Where a robot's cable hose enters the arm, its leads need tying down so that a tug never reaches their plugs. The hose gland's M32 thread comes down through a panel, whose underside is the datum, and is held by a lock nut 36 mm across flats and 6 mm high; this part is clamped between panel and nut. The leads leave the gland as an 18 mm bundle on its axis and are to be tied there, 28 mm below the datum, with a tie 7.6 mm wide. Allow for a 30 N tug along the bundle, and for 1,200 pieces a year.

The gland's own nut can hold the anchor, so no extra screw is needed: a ring of 2 mm DC01 sheet, 41 mm across with a 32.4 mm hole, lies under it. The part is laser-cut, bent three times, deburred for the leads and zinc plated.

A 22 mm wide strip leaves the ring. It drops 24 mm from the axis, outside the nut's corners at 20.8 mm. Below the nut it steps back in and ends as an upright tongue whose face is 9 mm from the axis. That is the bundle's radius, so the leads are tied without a sideways kink. Notches 2 mm deep and 8 mm high hold the tie in place.

The tug bends the outer leg most: 30 N x 24 mm = 0.72 N·m on 22 x 2 mm is 49 MPa, a third of the sheet's yield.

The part in CadQuery (millimetres):

```python
"""Harness anchor. Clamped under the nut of the second arm's gland. It steps in below that nut, so that the harness is tied to its tongue on the gland's axis."""

import cadquery as cq

GLAND_M = 32
BUNDLE_D = 18
TIE_W = 7.6
BRACKET_T = 2
BRACKET_R = 2
TONGUE_HALF = 11
TONGUE_END = 4
ANCHOR_R = 20.5
ANCHOR_REACH = 24
ANCHOR_SHELF = 20
ARM_TIE_DROP = 28
PANEL_PLAY = 0.4

TONGUE_OFF, TONGUE_TAIL = (BUNDLE_D + BRACKET_T) / 2, TIE_W / 2 + TONGUE_END  # from the middle of a tie to its tongue's middle line, and to its end


def bends(*corners):
    """Select the edges across the strip at these corners in x and z."""
    selector = cq.selectors.NearestToPointSelector((corners[0][0], 0, corners[0][1]))
    for x, z in corners[1:]:
        selector = selector + cq.selectors.NearestToPointSelector((x, 0, z))
    return selector


def tie_notches(x, z):
    """Keep the harness's tie in its place on an upright tongue."""
    return (
        cq.Workplane("XY", origin=(x, 0, z))
        .pushPoints([(0, TONGUE_HALF), (0, -TONGUE_HALF)])
        .box(2 * BRACKET_T, 2 * TONGUE_HALF - BUNDLE_D, TIE_W + PANEL_PLAY)
    )


# The two faces of the sheet, on either side of its middle line
half_t = BRACKET_T / 2
tongue_z = -ARM_TIE_DROP - TONGUE_TAIL
outer = [
    (ANCHOR_REACH + half_t, 0),
    (ANCHOR_REACH + half_t, -ANCHOR_SHELF - half_t),
    (TONGUE_OFF - half_t, -ANCHOR_SHELF + half_t),
]
inner = [
    (ANCHOR_REACH - half_t, -BRACKET_T),
    (ANCHOR_REACH - half_t, -ANCHOR_SHELF + half_t),
    (TONGUE_OFF + half_t, -ANCHOR_SHELF - half_t),
]

strip = (
    cq.Workplane("XZ")
    .polyline([
        (0, 0),
        outer[0],
        outer[1],
        inner[2],
        (TONGUE_OFF + half_t, tongue_z),
        (TONGUE_OFF - half_t, tongue_z),
        outer[2],
        inner[1],
        inner[0],
        (0, -BRACKET_T),
    ])
    .close()
    .extrude(TONGUE_HALF, both=True)
    .edges(bends(*outer))
    .fillet(BRACKET_R + BRACKET_T)
    .edges(bends(*inner))
    .fillet(BRACKET_R)
)

anchor = (
    strip
    .union(cq.Workplane("XY").circle(ANCHOR_R).extrude(-BRACKET_T))
    .cut(cq.Workplane("XY").circle((GLAND_M + PANEL_PLAY) / 2).extrude(-BRACKET_T))
    .cut(tie_notches(TONGUE_OFF, -ARM_TIE_DROP))
)

result = anchor
```
